At the front of a router's bed, the far end of the table's ball screw needs a housing. Zero is the screw's axis at the housing's inner face; z runs outward.

The bed offers two pedestals, each from x 48 to 95 on its side and 107 long from z 0, with their tops 50 mm below the axis. Between them there is free depth to 94 below the axis. They have M12 threads at x ±72, z 20 and 68, and two 8 mm dowels at x ±72, z 44, reamed once the block is in line.

Inside go two 35 x 72 x 15 bearings from z 6, then a 45 x 62 x 7 seal. A cap with six M6 screws on a 94 mm circle closes the inner face. A stretching sleeve, 45 mm in diameter, leaves at the outer end; its head, 82 mm in diameter, starts at z 58.

Stretch and peak thrust pull inward with 27 kN. Dusty air; 120 a year.

A round boss on two feet suits a grey iron sand casting: the shape is free, and only the cap's face, the feet and the bore are machined.

The boss is about 110 mm in diameter, which leaves 19 mm round the bearings for the M6 threads. It dips a little below the pedestals' tops, in the free space between them. Bearings and seal are bored in one line from the inner face: 72 mm to 36 deep, 62 to 46, then 49 through. The boss ends at z 55, 3 mm short of the sleeve's head. The head turns with the screw, and the boss's end stays as cast, which in sand can be out by about 1.5 mm: with a gap of only 1 mm the two could rub.

The feet run on to z 88, beside that head: they start at x 44 and its radius is 41. This puts all four M12 screws well behind the inner edge, over which the pull would tip the block. At about 38 kN each and a friction of 0.15 they hold 23 kN; the dowels take the rest of the 27 kN peak. The screw heads are sunk 12 mm.

CAD program (build123d, mm):

```python
"""Y tail block."""

import math
from functools import cache
from typing import NamedTuple
from build123d import *
from build123d.topology import SkipClean

CUT, ASIDE = Mode.SUBTRACT, Mode.PRIVATE  # features that are set aside are added or cut together
PX = (1, 0, 0)
NY = (0, -1, 0)
PZ = (0, 0, 1)
SIDES = (-1, 1)
PITCH = {4: 0.7, 5: 0.8, 6: 1, 8: 1.25, 10: 1.5, 12: 1.75, 20: 2.5, 24: 3}
TAP_DRILL = {4: 3.3, 5: 4.2, 6: 5, 8: 6.8, 10: 8.5, 12: 10.2, 20: 17.5, 24: 21}
CLEARANCE = {4: 4.5, 5: 5.5, 6: 6.6, 8: 9, 10: 11, 12: 13.5, 20: 22}
COUNTERBORE = {6: 11, 8: 15, 10: 18, 12: 20}
STOCK = 2  # machining stock on castings
DRAFT = 1
POINT = 1  # a tapped hole ends in a cone
FLANGED_H = 48
NARROW_H = 55
BEARING_W = 15
SEAL_W = 7
CAP_SPIGOT = 6
Y_RAIL_SEAT = 439
X_RAILS_Z = (1204, 1600)
X_RAIL_SEAT = -12
X_SCREW_Y, X_SCREW_Z = 45, sum(X_RAILS_Z) / 2
TABLE_SEAT = Y_RAIL_SEAT + NARROW_H
SADDLE_BACK = X_RAIL_SEAT - FLANGED_H


class Drive(NamedTuple):
    """One feed drive. Its frame has z along the screw, from the motor's flange, and y toward the slide that it moves."""
    frame: Plane
    screw: float
    lead: float
    journal: float
    land: float  # shoulder that the seals run on
    bearing: float
    seal: float
    cap: float
    cap_pcd: float
    locknut: float
    buffer: tuple  # diameter, and how far it stands out of the cap
    motor: float  # length without the encoder
    pocket: float  # end of the coupling pocket
    bracket: float  # length of the motor bracket
    tail: float  # inner face of the tail block
    nut: tuple  # DIN 69051: body, flange, bolt circle, across flats, flange thickness, length, screw size
    nut_at: float  # face that the nut's flange lies on
    reach: float  # from the screw to the slide


X_MOTOR_X, Y_SCREW_Z = -1440, 391
Y_MOTOR_Y = 550
X = Drive(Plane((X_MOTOR_X, X_SCREW_Y, X_SCREW_Z), PZ, PX), 40, 40, 30, 38, 62, 52, 105, 84, 48, (66, 14), 152, 145, 226,
          1788 - X_MOTOR_X, (70, 100, 85, 75, 14, 102, 8), 250 - X_MOTOR_X, X_SCREW_Y - SADDLE_BACK)
Y = Drive(Plane((0, Y_MOTOR_Y, Y_SCREW_Z), PX, NY), 50, 20, 35, 45, 72, 62, 114, 94, 56, (76, 16), 205, 145, 226,
          Y_MOTOR_Y + 1298, (75, 110, 93, 85, 18, 160, 10), Y_MOTOR_Y + 780, TABLE_SEAT - Y_SCREW_Z)


class Tail(NamedTuple):
    """A tail block, with the sleeve and washer that stretch its screw."""
    radius: float
    length: float
    rise: float
    foot: tuple  # inner and outer half width, thickness, length
    bolts: tuple  # size, half spacing, places along the screw
    sleeve: tuple
    washer: tuple


TAILS = {X: Tail(52, 67, 40, (40, 77, 25, 67), (10, 63, (13, 54)), (62, 26), (54, 8)),
         Y: Tail(55, 55, 50, (44, 91, 32, 88), (12, 72, (20, 68)), (82, 35), (62, 12))}  # Y's boss ends as cast, 3 short of the sleeve's turning head


def plane(axis, at):
    """The sketch plane across an axis. Its coordinates are the other two, in order."""
    return {"X": Plane.YZ.offset(at), "Y": Plane.XZ.offset(-at), "Z": Plane.XY.offset(at)}[axis]


def point(axis, at, u, v):
    return {"X": (at, u, v), "Y": (u, at, v), "Z": (u, v, at)}[axis]


def push(sketch, axis, start, end, mode, draft):
    return extrude(sketch, abs(end - start), dir=point(axis, math.copysign(1, end - start), 0, 0), taper=draft, mode=mode).solids()


def facing(axis, start, end, sketch):
    """A sketch's faces on their plane, looking the way that they are extruded."""
    way = Vector(point(axis, end - start, 0, 0))
    return [f if f.normal_at().dot(way) > 0 else -f for f in (plane(axis, start) * sketch).faces()]


def pads(axis, rectangles, start, end, mode=Mode.ADD, r=0, draft=0):
    with BuildSketch() as section:
        for u0, u1, v0, v1 in rectangles:
            with Locations(((u0 + u1) / 2, (v0 + v1) / 2)):
                RectangleRounded(abs(u1 - u0), abs(v1 - v0), r) if r else Rectangle(abs(u1 - u0), abs(v1 - v0))
    return push(facing(axis, start, end, section.sketch), axis, start, end, mode, draft)


def turned(profile, mode=Mode.ADD):
    """Revolves (diameter, z) corners about Z."""
    with BuildSketch(Plane.XZ) as section:
        Polygon(*[(d / 2, z) for d, z in profile], align=None)
    revolve(section.sketch, Axis.Z, mode=mode)


def circle(diameter, angles):
    return [(diameter / 2 * math.cos(math.radians(a)), diameter / 2 * math.sin(math.radians(a))) for a in angles]


def both(rectangles):
    """Rectangles and their mirror images about u = 0."""
    return [(*sorted((s * u0, s * u1)), v0, v1) for u0, u1, v0, v1 in rectangles for s in SIDES]


class Seat(NamedTuple):
    """A machined flat: it looks along "up" and lies at "at". The stock over it is cut away within the rectangle."""
    name: str
    up: str
    at: float
    rectangles: list
    stock: float = STOCK + 1


def machined(*seats):
    add([stock for s in seats for stock in pads(s.up[1], s.rectangles, s.at, s.at + float(s.up[0] + "1") * s.stock, ASIDE)], mode=CUT)


class Holes(NamedTuple):
    """A pattern of holes that are drilled "along" from the level "at". kind: tap, clear (both by screw size), ream or drill."""
    name: str
    kind: str
    size: float
    along: str
    at: float
    centres: list
    depth: float
    sink: float = 0  # depth of the counterbore
    lead: float = 0  # stock or slope before the level
    lean: float = 0  # of the drill, about Y

    @property
    def way(self):
        return Vector(point(self.along[1], float(self.along[0] + "1"), 0, 0)).rotate(Axis.Y, self.lean)

    @property
    def mouths(self):
        return [Vector(point(self.along[1], self.at, u, v)) for u, v in self.centres]

    @property
    def drill(self):
        return {"tap": TAP_DRILL, "clear": CLEARANCE}.get(self.kind, {}).get(self.size, self.size)

    @property
    def drill_depth(self):
        return self.depth + (math.ceil(3 * PITCH[self.size]) if self.kind == "tap" else 0)

    def seats(self, sink=None):
        """Where the heads of the screws bear."""
        return [Plane(p + self.way * (self.sink if sink is None else sink), z_dir=-self.way).location for p in self.mouths]


def drilled(*patterns):
    tools = []
    for holes in patterns:
        steps = [(COUNTERBORE[holes.size], holes.sink)] if holes.sink else []
        steps += [(holes.size if holes.kind == "tap" else holes.drill, holes.depth)]
        profile, top = [(0, holes.lead)], holes.lead
        for d, depth in steps:
            profile, top = [*profile, (d, top), (d, -depth)], -depth
        with BuildPart(mode=ASIDE) as tool:
            turned([*profile, (0, top - POINT * (holes.kind == "tap"))])
        tools += [place * tool.part.solid() for place in holes.seats(0)]
    with SkipClean():
        add(tools, mode=CUT)


def tail_bolts(drive, start=0):
    _, half, places = TAILS[drive].bolts
    return [(s * half, start + z) for s in SIDES for z in places]


def tail_dowels(drive, start=0):
    _, half, places = TAILS[drive].bolts
    return [(s * half, start + sum(places) / 2) for s in SIDES]


class Bore(NamedTuple):
    """Steps (diameter, depth) that are bored along the screw from the face at "at"."""
    name: str
    along: str
    at: float
    steps: list
    lead_ins: int = 1  # so many steps have a chamfered mouth


def bored(*bores):
    for bore in bores:
        way, profile, top = float(bore.along[0] + "1"), [(0, bore.at)], bore.at
        for k, (d, depth) in enumerate(bore.steps):
            mouth = [(d + 2 * LEAD_IN, top), (d, top + way * LEAD_IN)] if k < bore.lead_ins else [(d, top)]
            profile, top = [*profile, *mouth, (d, bore.at + way * depth)], bore.at + way * depth
        turned([*profile, (0, top)], CUT)


LEAD_IN = 0.8
SEAT_DEPTH = CAP_SPIGOT + 2 * BEARING_W
SEAL_DEPTH = SEAT_DEPTH + SEAL_W + 3


def cap_screws(drive):
    return circle(drive.cap_pcd, range(0, 360, 60))


def bearing_seat(drive, along, at, length):
    return Bore("bearing and seal seats", along, at, [(drive.bearing, SEAT_DEPTH), (drive.seal, SEAL_DEPTH), (drive.land + 4, length)], 2)


def seat_core(drive, face, way, end):
    """The cored hole that a bearing seat is bored from."""
    step = face + way * (SEAT_DEPTH - STOCK - 1)
    return [(0, face - way * 8), (drive.bearing - 6, face - way * 8), (drive.bearing - 6, step), (drive.land - 2, step), (drive.land - 2, end), (0, end)]


def finished(casting, seats, bores, holes):
    with BuildPart() as piece:
        add(casting)
        machined(*seats)
        bored(*bores)
        drilled(*holes)
    return piece.part


def tail_features(drive):
    tail = TAILS[drive]
    inner, outer, thickness, length = tail.foot
    size = tail.bolts[0]
    return ([Seat("cap face", "-Z", 0, [(-outer - 4, outer + 4, -tail.radius - 4, tail.radius + 4)]),
             Seat("feet", "-Y", -tail.rise, both([(inner - 1, outer + 4, -STOCK - 1, length + 1)]), 5)],
            [bearing_seat(drive, "+Z", 0, tail.length + 1)],
            [Holes("cap screws", "tap", 6, "+Z", 0, cap_screws(drive), 15),
             Holes("fixing screws", "clear", size, "-Y", thickness - tail.rise, tail_bolts(drive), thickness + 5, size, 2),
             Holes("dowels", "ream", 8, "+Y", -tail.rise, tail_dowels(drive), thickness + 3)])


@cache
def cast_tail(drive):
    tail = TAILS[drive]
    inner, outer, thickness, length = tail.foot
    foot = (-tail.rise - STOCK - 2, thickness - tail.rise + 1)
    with BuildPart() as block:
        turned([(0, -STOCK), (2 * tail.radius + 2, -STOCK), (2 * tail.radius - 1, tail.length), (0, tail.length)])
        pads("Z", [(-inner - 6, inner + 6, -tail.rise + 4, 0)], -STOCK, tail.length - 2, draft=DRAFT)
        pads("Z", both([(inner, outer, *foot)]), -STOCK, length, r=3, draft=DRAFT)
        turned(seat_core(drive, 0, 1, tail.length + 1), CUT)
    return block.part


result = finished(cast_tail(Y), *tail_features(Y))
```
